- The iron of a cage rotor, for a four-pole, three-phase motor of 0.2 kW: 1,390 rpm, 1.37 N m, reversing.
- Datum: front end of the stator iron, which is 45 mm long with a 60 mm bore and 24 slots.
- Shaft: 20.03 mm seat, from 0 to a shoulder at 45. The core is pressed on and turns the shaft by that grip.
- An aluminium cage is cast through the core. It conducts only 39% as well as copper, so its bars need about 35 mm² each. Its end rings cover 38 to 58.8 mm in diameter.
- The bearings and registers can put the rotor a few hundredths of a millimetre off centre.
- The motor should start smoothly from any position.
- 12,000 a year.

The core carries an alternating field, so it is a stack of thin sheets: M400-50A, stamped and interlocked to 45 mm, the length of the stator. The outside is 59.4 mm. That leaves an air gap of 0.3 mm, several times the possible eccentricity. The bore is 20 mm, which gives 0.03 mm of grip on the shaft.

There are 18 pear-shaped slots between parallel teeth 4.5 mm wide. The shape widens outward and yields about 35 mm² for each bar without thinning the teeth. The slots are closed: 0.5 mm of iron remains outside them, so the molten aluminium cannot run out at the rim.

From end to end the slots twist by 15°. That is one slot pitch of the stator, 360 / 24, so no bar ever lines up with a single stator slot and the rotor does not stick at preferred positions.

The part in FreeCAD (millimetres):

```python
"""Rotor core."""

import FreeCAD as App
import Part
from FreeCAD import Vector
from math import cos, pi, sin

CORE_L = 45
STATOR_BORE = 60
AIR_GAP = 0.3
BARS = 18
BAR_FOOT = 20.5
BAR_HEAD = 26.8
ROTOR_TOOTH = 4.5
SKEW = 15
ROTOR_SEAT_D = 20


def ring(od, bore, length):
    return Part.makeCylinder(od / 2, length).cut(Part.makeCylinder(bore / 2, length))


def pear(count, tooth, foot_x, head_x):
    """One of so many slots between parallel teeth, round at both ends."""
    side = pi / count
    foot, head = (x * sin(side) - tooth / 2 for x in (foot_x, head_x))
    (x0, y0), (x1, y1) = ((x - r * sin(side), r * cos(side)) for x, r in ((foot_x, foot), (head_x, head)))
    inner = Part.Arc(Vector(x0, y0, 0), Vector(foot_x - foot, 0, 0), Vector(x0, -y0, 0))
    outer = Part.Arc(Vector(x1, -y1, 0), Vector(head_x + head, 0, 0), Vector(x1, y1, 0))
    return Part.Wire([
        inner.toShape(),
        Part.LineSegment(Vector(x0, -y0, 0), Vector(x1, -y1, 0)).toShape(),
        outer.toShape(),
        Part.LineSegment(Vector(x1, y1, 0), Vector(x0, y0, 0)).toShape(),
    ])


def rotor_bars():
    spine = Part.Wire([Part.makeLine(Vector(0, 0, 0), Vector(0, 0, CORE_L))])
    # the helix sets the twist of the bar along the straight spine
    helix = Part.Wire(Part.makeHelix(360 / SKEW * CORE_L, CORE_L, BAR_HEAD).Edges)
    sweep = Part.BRepOffsetAPI.MakePipeShell(spine)
    sweep.setAuxiliarySpine(helix, True, 0)
    sweep.add(pear(BARS, ROTOR_TOOTH, BAR_FOOT, BAR_HEAD))
    sweep.build()
    sweep.makeSolid()
    bar = sweep.shape()
    return [bar.rotated(Vector(0, 0, 0), Vector(0, 0, 1), i * 360 / BARS) for i in range(BARS)]


stock = 0

core = ring(STATOR_BORE - 2 * AIR_GAP + stock, ROTOR_SEAT_D - stock / 4, CORE_L)
core = core.cut(rotor_bars())

result = core
Part.show(result)
```
